Draw the panel that closes the left end of a chemical cabinet and keeps acid spills and fumes inside. y runs from the cabinet's front, z from the site floor.

It stands between the front and back walls (inner faces y 12 and 988), under the roof (underside z 2388), and hides the base frame down to z 100. Four polypropylene plates reach 2.5 mm past its inner face and must be located and carried there:
- sump floor, z 125 to 150, located by its top
- shelf, z 1963 to 1975, by its underside
- upright panel, y 703 to 715, z 2095 to 2278, by its rear face; it is lowered in from above
- bracket, y 298 to 352, z 610 to 622, by its underside

The floor may be 1 mm over thickness, the others 0.6. A spill of density 1.5 can stand to z 482, which is 4.9 kPa at the floor. We need 20 a year.

The four plates are polypropylene, and the sump floor's joint has to be liquid-tight, so the panel is polypropylene too and can be welded to them. It is routed from 12 mm sheet, 976 x 2288 mm.

The four plates sit in trenches 3 mm deep. That leaves 0.5 mm behind their edges and 9 mm of wall. Each trench has one edge on the locating face and its play on the other side: 26 mm high for the floor, 12.6 mm wide for the rest. A thick sheet therefore still lands in the right place.

The cutter leaves 5 mm corners. The bracket's trench runs 5 mm past both ends of the bracket, and the upright panel's starts 5 mm below it, so that no square corner fouls. The latter trench is open at the top, because the panel comes from above.

All trenches are on the inner face, so one set-up cuts them and the outline.

The part in build123d (millimetres):

```python
"""Left end wall, drawn flat: the brief's y runs along x and its z along y; the outer face is at z = 0 and the inner face at z = 12.
The right end wall has the seven service ports; a party wall has the water port, the bolts, and notches for the frame."""

import math
from build123d import *

CLEAR = {4: 4.5, 5: 5.5, 6: 6.6, 8: 9, 10: 11}
BAY_D = 1000
SKIRT_Z = 100
ROOF_Z = 2400
SHEET = 12
IN_Y = BAY_D - SHEET
CEILING_Z = ROOF_Z - SHEET
SHELF_Z = 1975
SOFFIT_Z = SHELF_Z - SHEET
SERVICE_Y, SERVICE_D = 910, 14
FRAME_H = 25
CROSS_W = 30
FOOT_Y = 75
CROSS_Y = (FOOT_Y, BAY_D - FOOT_Y)
FLOOR_Z, FLOOR_T = SKIRT_Z + FRAME_H, 25
PORT_RISE = 23
PANEL_Y, PANEL_Z = 703, (2095, 2278)
DRAIN_VALVE = (-327, 325, 645)
BRACKET_Z, BRACKET_HALF = DRAIN_VALVE[2] - PORT_RISE - SHEET, 27
GUN_AT = (358, 120, 1700)
GUN_EYE_Z = 31
GUN_EYE_R = 10.5
HOOK_Z, HOOK_ROOT = GUN_AT[2] + GUN_EYE_Z + math.sqrt(GUN_EYE_R**2 - (SHEET / 2) ** 2) - 0.05, 40
HOUSING_DEPTH = 3
HOUSING_PLAY = 0.6
FLOOR_PLAY = 1
HOUSING_R = 5
HOUSED_Z = {"sump floor": (FLOOR_Z - FLOOR_PLAY, FLOOR_Z + FLOOR_T), "pump shelf": (SOFFIT_Z, SHELF_Z + HOUSING_PLAY)}
SIDE_HOUSINGS = {held: (0, BAY_D, *z) for held, z in HOUSED_Z.items()} | {"valve panel": (PANEL_Y - HOUSING_PLAY, PANEL_Y + SHEET, PANEL_Z[0] - HOUSING_R, ROOF_Z)}
RIGHT_HOUSINGS = SIDE_HOUSINGS | {"gun hook": (GUN_AT[1] - SHEET / 2 - HOUSING_PLAY, GUN_AT[1] + SHEET / 2, HOOK_Z - HOOK_ROOT - HOUSING_R, HOOK_Z + HOUSING_R)}
LEFT_HOUSINGS = SIDE_HOUSINGS | {"drain valve bracket": (*[DRAIN_VALVE[1] + s * (BRACKET_HALF + HOUSING_R) for s in (-1, 1)], BRACKET_Z, BRACKET_Z + SHEET + HOUSING_PLAY)}
Z = Vector(0, 0, 1)
ON_BASE = (Align.CENTER, Align.CENTER, Align.MIN)


def rod(d, starts, way, length, mode=Mode.ADD):
    with Locations(*[Plane(start, z_dir=way) for start in (starts if isinstance(starts, list) else [starts])]):
        Cylinder(d / 2, length, align=ON_BASE, mode=mode)


def drill(d, starts, way, depth):
    rod(d, starts, way, depth, Mode.SUBTRACT)


def through(d, spots, thickness):
    drill(d, [(u, v, 0) for u, v in spots], Z, thickness)


def plate(u0, u1, v0, v1, thickness, radius=0, plane=Plane.XY, mode=Mode.ADD):
    with BuildSketch(plane) as sketch, Locations(((u0 + u1) / 2, (v0 + v1) / 2)):
        RectangleRounded(u1 - u0, v1 - v0, radius) if radius else Rectangle(u1 - u0, v1 - v0)
    extrude(sketch.sketch, thickness, mode=mode)


def window(u0, u1, v0, v1, thickness, radius, plane=Plane.XY):
    plate(u0, u1, v0, v1, thickness, radius, plane, Mode.SUBTRACT)


def trenches(housings, in_top):
    for bounds in housings.values():
        window(*bounds, HOUSING_DEPTH, HOUSING_R, Plane.XY.offset(SHEET - HOUSING_DEPTH if in_top else 0))


side = -1
ports = ()
bolts = ()

with BuildPart() as part:
    plate(SHEET, IN_Y, SKIRT_Z, CEILING_Z, SHEET)
    trenches(LEFT_HOUSINGS if side < 0 else RIGHT_HOUSINGS, side < 0)
    if ports:
        through(SERVICE_D, [(SERVICE_Y, z) for z in ports], SHEET)
    if bolts:
        through(CLEAR[8], bolts, SHEET)
        for y in CROSS_Y:
            window(y - CROSS_W / 2 - HOUSING_R - 1, y + CROSS_W / 2 + HOUSING_R + 1, 0, FLOOR_Z, SHEET, HOUSING_R + 0.5)

result = part.part
```
